Design the bottom side member of a robot's welded cabinet frame. Measure from the middle of its length and height.
- End members close the frame; their faces are 917 mm apart, and this member is welded between them. They stop short of the frame's corners, so each meets only the inner 10 mm of this member's 40 mm width.
- Two posts, 40 mm square, stand on it at ±395 mm.
- Two cross beams, 40 mm square, meet its inner face at ±310 mm and carry the frame.
- At worst the front post presses down with 1 kN, when the arm above stops at full reach.
- A removable side hatch lies flat on the outer face. Its lower M4 screws are at ±395 mm, 10.5 mm above the middle.
- The inside can't be reached once the end panels, which wrap round the frame's corners, are on. The hatch goes on after them.
- Dry indoor use. Two per robot, 40 a year.

Between post and cross beam the load has a lever of 395 − 310 = 85 mm, so the bending moment is 85 N m. A 40 × 40 mm tube with a 3 mm wall has a section modulus of about 4.9 cm³, which gives about 17 MPa. S235 carries that easily. The section is chosen to match the posts and beams, so that all faces are flush for welding.

The tube is sawn to 917 mm and butts between the end members.

Each hatch screw gets a blind rivet nut in a 6.1 mm hole, as no loose nut could be held inside. The holes are countersunk to 6.9 mm so that the hatch lies flat. At 10.5 mm above the middle, the nut's 8.1 mm collar still clears the inside of the top wall by about 2.4 mm.

The part in build123d (millimetres):

```python
"""Low side rail."""

from build123d import *

LENGTH = 1000
SKIN = 1.5
SKIRT_TOP = 352
CABINET_LOW = 450
DECK = 1000
SKIRT_SCREW_Z, SKIRT_SCREW_X, SKIRT_SCREW_Y = 248, (-245, 0, 245), 413
HATCH_SCREW_Y, HATCH_SCREW_Z, HATCH_MID_Z = 395, (482, 651, 820), 844
DECK_SCREW_X, DECK_SCREW_Y = (-160, 0, 160), (-410, 0, 410)
TUBE, TUBE_WALL, TUBE_R = 40, 3, 4  # square tube: side, wall and outer corner radius
FRAME_Y = LENGTH / 2 - SKIN - TUBE / 2
SIDE_RAIL = 2 * FRAME_Y - TUBE
FLOOR_Z, FLOOR_T = 108, 6
FLOOR_TOP = FLOOR_Z + FLOOR_T
RING_Z = 258
LID_BEARER_T = 4
LOW_RAIL_Z, HATCH_RAIL_Z, TOP_RAIL_Z = CABINET_LOW + SKIN + TUBE / 2, 855, DECK - SKIN - TUBE / 2
RIVET_NUT = (6.9, 8.7, 4.5, 8.1)
RIVET_HOLE = 6.1
REAR_SCREW_X = (-220, 0, 220)
GEAR_PANEL = (660, 320, 3)
GEAR_POST = 340
GEAR_SCREW_Z = (530, 800)
CONTROLLER_X = -50
CONTROLLER_SCREW_X = 130
COMPUTER, COMPUTER_AT = (180, 140, 60), (60, 585)
EAR = 8
DIN_Z = 745
DIN_SCREW_Y = 270
DOWN = (Align.CENTER, Align.CENTER, Align.MAX)


def drill(d, depth):
    """A hole down from each active location."""
    Cylinder(d / 2, depth, align=DOWN, mode=Mode.SUBTRACT)


def rivet_hole(depth):
    drill(RIVET_HOLE, depth)
    Cone(RIVET_HOLE / 2, RIVET_NUT[0] / 2, (RIVET_NUT[0] - RIVET_HOLE) / 2, align=DOWN, mode=Mode.SUBTRACT)


def facing(at, way, x=None):
    """A place whose z points that way."""
    return Plane(at, x_dir=x, z_dir=way).location


def four(x, y):
    return [(sx * x, sy * y) for sx in (-1, 1) for sy in (-1, 1)]


def on_wall(x, wall, across=0.0):
    """A place on a frame tube that lies along x. wall: "+y", "-y", "+z" or "-z"; across: how far from that wall's middle."""
    way = Vector(0, wall[1] == "y", wall[1] == "z") * int(wall[0] + "1")
    return facing(Vector(x, across * abs(way.Z), across * abs(way.Y)) + way * TUBE / 2, way)


def case_screws(size, at=(0, 0)):
    return [(at[0] + x, at[1] + y) for x, y in four(size[0] / 2 + EAR, size[1] / 2 - 20)]


CORNER_POST = SKIRT_TOP - SKIN - LID_BEARER_T - FLOOR_TOP
RIVET_NUTS = {"Chassis side rail": [on_wall(y, "-y", SKIRT_SCREW_Z - RING_Z) for y in (-SKIRT_SCREW_Y, SKIRT_SCREW_Y)],
              "Chassis cross rail": [on_wall(x, "-y", SKIRT_SCREW_Z - RING_Z) for x in SKIRT_SCREW_X],
              "Corner post": [on_wall(SKIRT_SCREW_Z - FLOOR_TOP - CORNER_POST / 2, "+z")],
              "Low side rail": [on_wall(y, "-y", HATCH_SCREW_Z[0] - LOW_RAIL_Z) for y in (-HATCH_SCREW_Y, HATCH_SCREW_Y)],
              "Top side rail": [on_wall(y, "+z") for y in DECK_SCREW_Y],
              "Top cross rail": [on_wall(x, "+z") for x in DECK_SCREW_X],
              "Low rear rail": [on_wall(x, "-y") for x in REAR_SCREW_X],
              "Top rear rail": [on_wall(x, "-y") for x in REAR_SCREW_X] + [on_wall(x, "+z") for x in DECK_SCREW_X],
              "Cabinet post": [on_wall(z - (TOP_RAIL_Z + LOW_RAIL_Z) / 2, "-y") for z in HATCH_SCREW_Z[1:]],
              "Hatch rail": [on_wall(0, "-y", HATCH_MID_Z - HATCH_RAIL_Z)],
              "Sill": [on_wall(CONTROLLER_X + x, "+z") for x in (-CONTROLLER_SCREW_X, CONTROLLER_SCREW_X)],
              "Panel post": [on_wall(z - LOW_RAIL_Z - (TUBE + GEAR_POST) / 2, "-y") for z in GEAR_SCREW_Z],
              "Switch panel": [Pos(y, z, GEAR_PANEL[2]) for y, z in case_screws(COMPUTER, COMPUTER_AT) + [(-DIN_SCREW_Y, DIN_Z), (DIN_SCREW_Y, DIN_Z)]]}
length = SIDE_RAIL
holes = ()
nuts = RIVET_NUTS["Low side rail"]

with BuildPart() as tube:
    with BuildSketch(Plane.YZ):
        RectangleRounded(TUBE, TUBE, TUBE_R)
        RectangleRounded(TUBE - 2 * TUBE_WALL, TUBE - 2 * TUBE_WALL, TUBE_R - TUBE_WALL, mode=Mode.SUBTRACT)
    extrude(amount=length / 2, both=True)
    for x, wall, d in holes:
        with Locations(on_wall(x, wall)):
            drill(d, TUBE_WALL)
    for place in nuts:
        with Locations(place):
            rivet_hole(TUBE_WALL)

result = tube.part
```
